- Carries heat from a cold bed for reagent tubes down to two Peltier modules, inside a benchtop lab robot.
- Datum: middle of the heat sink's top face, z up.
- Modules: 40 x 40 x 4 mm each, lying on the sink at x = 0, y = ±22.
- Bed: flat underside at z = 48, covering x ±32 and y -196 to 138.
- Two M4 screws clamp the bed towards the hot sink at (-6, -50) and (6, 50). They pass through this part's space.
- The deck plate, z = 0 to 8, has an opening from x = -66 to 30 and y ±60. Don't touch it.
- A probe of 3 mm diameter, 12 long, reads this part's temperature at y = 0, z = 18, from the -x side.
- Lose at most 1 K for each 10 W carried.
- Tubes stay at 4 to 8 °C in a room of up to 30 °C, so water condenses.
- 300 a year.

The part has to bridge the 44 mm between modules and bed with little loss of temperature. A solid aluminium bar does that: 0.044 / (167 x 0.040 x 0.112) = 0.06 K/W, or 0.6 K at 10 W.

It is 40 mm wide, like the modules. More width would only add cold surface to insulate. The length is 112 mm, although the modules end at y = ±42, because the clamp screws stand at ±50. With metal under their heads, they press the bed on the riser and don't bend it over the riser's ends. That still leaves 4 mm to the deck opening at each end.

The screw holes are 5.5 mm. The M4 screws are threaded into the hot sink, and 0.75 mm of air round them keeps them from heating the riser. A 3.1 mm blind hole in the left face takes the probe.

All faces are flat, so the piece is sawn from bar, milled on top and bottom, drilled in a jig and anodised against condensation. The milled faces are flat within 0.05 mm and get a thin film of thermal paste. Sawn faces wouldn't do there: 0.1 mm of paste at 1 W/(m K) would add 0.0001 / (1 x 2 x 0.040 x 0.040) = 0.031 K/W at the modules and 0.0001 / (1 x 0.040 x 0.112) = 0.022 K/W at the bed. That is 0.5 K at 10 W, and 1.1 K with the bar's 0.6 K, where 1 K is allowed. The modules' ceramic can also crack on high spots. Between milled faces the paste is at most 0.05 mm thick and adds half as much, so bar and joints together lose 0.9 K.

The model, in CadQuery:

```python
"""Cold riser. z counts from the bench: the heat sink's top face, z = 0 in the brief, lies at UNDER = 118 here."""

import cadquery as cq

DECK, PLATE_T = 126, 8
UNDER = DECK - PLATE_T
BED_Z = 166
STACK_SCREWS = [(-6, -50), (6, 50)]
UP = (0, 0, 1)
LEFT = (-1, 0, 0)


def blind_hole(point, out, d, depth):
    """A hole that ends in the drill's point."""
    return (
        cq.Workplane(cq.Plane(origin=point, xDir=out, normal=UP))
        .polyline([(0, 0), (0, d / 2), (-depth, d / 2), (-depth - 0.3 * d, 0)])
        .close()
        .revolve(360, (0, 0), (1, 0))
    )


result = (
    cq.Workplane("XY", origin=(0, 0, UNDER + 4))
    .rect(40, 112)
    .extrude(BED_Z - (UNDER + 4))
    .faces(">Z")
    .workplane(origin=(0, 0, BED_Z))
    .pushPoints(STACK_SCREWS)
    .hole(5.5)
    .cut(blind_hole((-20, 0, DECK + 10), LEFT, 3.1, 12))
)
```
